This 60 mm square, 67.5 mm long housing holds a servo motor's stator stack, 54.28 mm across, from 13.5 to 55.5 mm behind its front face, against 4.45 N m and with good heat flow; a pin at 52.5 mm must enter a notch in the stack. Two end shields enter by 4 mm with O-rings, 53.17 mm in front and 54.17 mm behind, drawn together by four M3 screws at 15.5 by 26 mm from the axis, while four M5 flange screws with 9.2 mm washers need access from behind on a 70 mm circle. On one side a gasketed socket needs a lead opening at 60 mm, an earth screw M3 at 58.5 mm, 9 mm off centre, and four M2 screws reaching 3.1 mm in at 45.2 and 63.8 mm, 11.5 mm either side; splashed halls, 3,000 a year.

The outline is the same all along, so I saw it from a 6063-T6 profile, which also carries heat well. The corners are recessed with a 6 mm radius round each flange screw, leaving 1.4 mm beside its washer and 1.9 mm of wall between recess and bore. The tie-screw holes are part of the profile.

The front bore is 53.2 mm. From 13.5 mm on it is 54.2 mm, and this step stops the stack. The stack is 0.08 mm larger than its seat. Heated to 150 °C, the housing grows by about 0.16 mm and drops over it. When cold, the fit stretches the wall with 0.08/54.2 x 70,000 = 103 MPa on average, if the stack doesn't give. The pull is the same all round, as in an even wall of about 3.7 mm, so the 1.9 mm necks at the recesses see up to about 103 x 3.7/1.9 = 200 MPa. That is above the 170 MPa at which 6063-T6 may yield, so the necks may stretch for good, but by well under 1%. At 170 MPa they still press the cold housing on the stack with 170 x 1.9/27.1 = 12 MPa, which at a friction of 0.15 holds over 300 N m. In a running motor, some 80 K warmer, the housing grows 0.05 mm more than the stack. Of the fit, the stretched necks keep 0.08 x 170/200 = 0.068 mm, so 0.018 mm is left when hot. That presses with 12 x 0.018/0.068 = 3 MPa and holds over 80 N m, still far more than 4.45 N m.

The M2 threads are blind, because water can reach those screws. The 11 x 7.4 mm lead window, the earth screw and the stator pin go right through, but lie inside the gasket. Both bores have 0.5 mm lead-ins for the shields.

The model, in build123d:

```python
"""Motor housing."""

from build123d import *

FRAME = 60
SEAT_FIT = 0.015
LEAD = 0.5  # lead-in chamfer
PITCH = {2: 0.4, 3: 0.5, 4: 0.7, 5: 0.8}
TAP_DRILL = {2: 1.6, 3: 2.5, 4: 3.3, 5: 4.2}
CLEARANCE = {2: 2.4, 3: 3.4, 4: 4.5, 5: 5.5}
MOTOR_X = 84
SMALL_PIN_D = 2.5
MOTOR_FLANGE_T = 6.5
HOUSING_X = MOTOR_X + MOTOR_FLANGE_T
REAR_X = 158
HOUSING_L = REAR_X - HOUSING_X
RECESS, RECESS_R, EDGE_R = 18.75, 6, 1.2  # the corners give way to the flange screws
TIE_AT = (15.5, 26)
STATOR_D = 54.2
STATOR_BORE = 27.6
STACK_X = 104
FRONT_BORE = STATOR_D - 1  # the step between the housing's two bores stops the stack
STATOR_PIN_X = 143
POWER_X0 = 133
POWER_X1 = 157
SOCKET_SCREW_IN = 2.7
SOCKET_SCREW_Y = 11.5
SOCKET_TAP = 3.7
SOCKET_SPARE = 1.6
WINDOW_X = 150.5
WINDOW = (7.4, 11)
WINDOW_R = 2.5
EARTH_X = 149
EARTH_Y = 9


def pinwheel(u, v):
    return [(u, v), (-v, u), (-u, -v), (v, -u)]


TIES = pinwheel(*TIE_AT)
DOWN = (Align.CENTER, Align.CENTER, Align.MAX)


def drill(places, d, depth, point=False):
    """Holes that go down from each place of the open part, flat or ending in the drill's point."""
    with Locations(*places):
        Cylinder(d / 2, depth, align=DOWN, mode=Mode.SUBTRACT)
        if point:
            with Locations((0, 0, -depth)):
                Cone(0, d / 2, 0.3 * d, align=DOWN, mode=Mode.SUBTRACT)


def tap(places, d, depth, spare=3):
    """Blind tapped holes, drilled some pitches deeper."""
    drill(places, d, depth)
    drill(places, TAP_DRILL[d], depth + spare * PITCH[d], point=True)


def motor_outline():
    """The 60 mm square with its four recessed corners."""
    with BuildSketch() as outline:
        Rectangle(FRAME, FRAME)
        with GridLocations(2 * RECESS + FRAME, 2 * RECESS + FRAME, 2, 2):
            RectangleRounded(FRAME, FRAME, RECESS_R, mode=Mode.SUBTRACT)
        fillet([v for v in outline.vertices() if max(abs(v.X), abs(v.Y)) > FRAME / 2 - 0.01], EDGE_R)
    return outline.sketch


def housing_section(bore):
    with BuildSketch() as section:
        add(motor_outline())
        Circle(bore / 2, mode=Mode.SUBTRACT)
        with Locations(*TIES):
            Circle(CLEARANCE[3] / 2, mode=Mode.SUBTRACT)
    return section.sketch


SOCKET_SCREWS = [(x, side * SOCKET_SCREW_Y) for x in (POWER_X0 + SOCKET_SCREW_IN, POWER_X1 - SOCKET_SCREW_IN) for side in (1, -1)]
SOCKET_TAPS, EARTH_TAP, STATOR_PIN_AT = [(y, x - HOUSING_X) for x, y in SOCKET_SCREWS], (EARTH_Y, EARTH_X - HOUSING_X), (0, STATOR_PIN_X - HOUSING_X)
STATOR_SEAT_L = REAR_X - STACK_X

with BuildPart() as housing:
    extrude(housing_section(FRONT_BORE), amount=HOUSING_L)
    drill([Pos(Z=HOUSING_L)], STATOR_D, STATOR_SEAT_L)
    bores = housing.edges().filter_by(GeomType.CIRCLE).filter_by(lambda e: e.radius > STATOR_BORE / 2).group_by(Axis.Z)
    chamfer(bores[0] + bores[-1], LEAD)
    side = Plane.YZ.offset(FRAME / 2)
    with BuildSketch(side):
        with Locations((0, WINDOW_X - HOUSING_X)):
            RectangleRounded(WINDOW[1], WINDOW[0], WINDOW_R)
    extrude(amount=-FRAME / 4, mode=Mode.SUBTRACT)
    tap([side.location * Pos(*p) for p in SOCKET_TAPS], 2, SOCKET_TAP, SOCKET_SPARE)  # blind, as water reaches these screws
    drill([side.location * Pos(*EARTH_TAP)], 3, FRAME / 4)  # inside the gasket
    drill([side.location * Pos(*STATOR_PIN_AT)], SMALL_PIN_D - SEAT_FIT, FRAME / 4)  # so is the pin that clocks the stator

result = housing.part
```
